At the back of a moulding machine, a 41 kg steel deck, 10 mm thick, lies on two rails, and this part is one of them. It runs back from the rear wall of the clamp housing to the far side of a 40 mm square steel post, whose axis is 830 mm from that wall, and a cross bar meets it there from the side; countersunk M6 x 20 screws hold the deck at 60, 410, 480 and 760 mm. An M16 hoist ring screws in through the deck at 830 mm and lifts a quarter of the 1,300 kg machine, 3.2 kN; make 600 a year.

The hoist ring decides the section. A hollow rail with a 3 mm wall would give an M16 thread only one and a half turns, so I take solid flat bar, 40 x 20 mm.

- **20 mm thick.** The M16 thread gets its full 20 mm. The M6 screws still reach 10 mm into the bar after passing the deck.
- **40 mm wide**, to match the post, so the two weld together flush.
- **850 mm long.** The bar ends level with the post's far side. The hoist thread then lies over the post's axis, and the pull goes straight down into it instead of bending the rail.
- **Bending.** Half the deck gives 200 N x 810/8 mm / (34 x 20²/6) mm³, about 9 N/mm² at a screw hole.

The bar is S235, which welds to wall, post and cross bar. It only needs sawing to length, drilling and tapping. All holes go right through, so chips and paint can be cleared.

The model, in OpenSCAD:

```openscad
// Deck rail.

$fn = 96;

eps = 0.01;

FRAME_Y = 240;
FRAME_END = 1090;
POST = 40;
RAIL_T = 20;
POST_Y = FRAME_END - POST / 2;
DECK_ROWS = [300, 650, 720, 1000];

// Upright through holes of diameter d at these distances along the frame.
module drill(rows, d) {
    for (y = rows)
        translate([0, y - FRAME_Y, -eps])
            cylinder(d = d, h = RAIL_T + 2 * eps);
}

difference() {
    translate([-POST / 2, 0, 0])
        cube([POST, FRAME_END - FRAME_Y, RAIL_T]);
    drill(DECK_ROWS, 6);
    drill([POST_Y], 16);
}
```
